Each network module needs its type, serial number and approval marks on the roof, readable once it is out of the switch. The roof is nickel-plated metal, 47.5 mm long. Its flat part is 12.3 mm wide at the narrowest. Measured from the front edge, spring fingers work through two openings from 5.6 to 13 mm, and nothing may touch them.

The module slides into a cage with 0.4 mm of room above the roof, so the marking must not catch or peel. It sees 0 to 70 °C and handling with dry fingers. We fit 200,000 a year by hand at the last station, after the electrical test.

Serial numbers differ on every module and are known only after the test, so a printed self-adhesive label suits better than marks in the housing. White polyester stands 70 °C and rubbing, where paper would scuff in the cage. At 0.05 mm it uses an eighth of the room above the roof.

The outline is 10.2 x 30.4 mm. The width keeps about 1 mm from the rounded edges on each side, so no border lifts there. The front edge sits 14.4 mm from the roof's front, 1.4 mm clear of the spring openings, and the rear edge stays 2.7 mm inside the end. One front corner is cut by 1.2 mm. A steel-rule die cuts this plain shape from the roll.

The model, in CadQuery:

```python
"""Label."""

import cadquery as cq

LABEL_WIDTH, LABEL_Y, LABEL_THICK, LABEL_CORNER = 10.2, (14.4, 44.8), 0.05, 1.2

label = (
    cq.Workplane("XY", origin=(0, LABEL_Y[0], 0))
    .box(LABEL_WIDTH, LABEL_Y[1] - LABEL_Y[0], LABEL_THICK, centered=(True, False, False))
    .edges("|Z")
    .edges("<X")
    .edges("<Y")
    .chamfer(LABEL_CORNER)
)

result = label
```
